- Carries the two ball studs at the elbow of a delta robot's arm, one on each side.
- The arm is 20 mm thick there. It has an 18 mm bore with a slit and a clamping screw.
- Each stud has an M8 thread, 13 mm long, and a collar 12 mm across. Its ball centre stands 20 mm beyond the collar's seat.
- The ball centres must be 80 mm apart, on one line, and equally far from the arm's mid-plane.
- Either stud may see 1,900 N square to its axis before the joint lets go in a crash.
- It moves with the arm, in splashed water.
- 600 a year.

Ball centres 80 mm apart, less 20 mm for each stud, leave 40 mm between the stud seats. That sets the length.

The piece is a round bar, 17.98 mm in the 18 mm bore, so the slit needs to close only slightly to grip it. A collar, 22 mm across and 3 mm wide, stops against one face of the arm and centres the balls without measuring.

Both ends have M8 threads 15 mm deep for the 13 mm studs, with the core drilled through. Bending is worst where the bar leaves the arm. There 1,900 N acts 30 mm away: 57 N m on an 18 mm section with an 8 mm hole, or 104 MPa. 6061-T6 yields at about 275 MPa, so a crash leaves it straight, and it is lighter than steel at the arm's fast end. It is turned from bar and anodised against water.

The part in CadQuery (millimetres):

```python
"""Elbow cross piece."""

import cadquery as cq

BALL_SPAN = 80
TAP_DRILL = {3: 2.5, 4: 3.3, 5: 4.2, 6: 5, 8: 6.8, 10: 8.5}
PLAY = 0.04
LEAD_IN = 0.5
ARM_T = 20
CROSS_D, CROSS_COLLAR_D, CROSS_COLLAR = 18, 22, 3
STUD_REACH = 20
STUD_THREAD = 13
BOSS_W = BALL_SPAN - 2 * STUD_REACH


def cross_piece_section():
    r, end = (CROSS_D - PLAY / 2) / 2, BOSS_W / 2
    return [
        (0, -end),
        (r - LEAD_IN, -end),
        (r, LEAD_IN - end),
        (r, ARM_T / 2),
        (CROSS_COLLAR_D / 2, ARM_T / 2),
        (CROSS_COLLAR_D / 2, ARM_T / 2 + CROSS_COLLAR),
        (r, ARM_T / 2 + CROSS_COLLAR),
        (r, end - LEAD_IN),
        (r - LEAD_IN, end),
        (0, end),
    ]


cross = (
    cq.Workplane("XZ")
    .polyline(cross_piece_section())
    .close()
    .revolve(360, (0, 0, 0), (0, 1, 0))
)
for side in ("<Z", ">Z"):
    cross = cross.faces(side).workplane().hole(8, STUD_THREAD + 2)
cross = cross.faces(">Z").workplane().hole(TAP_DRILL[8])

result = cross
```
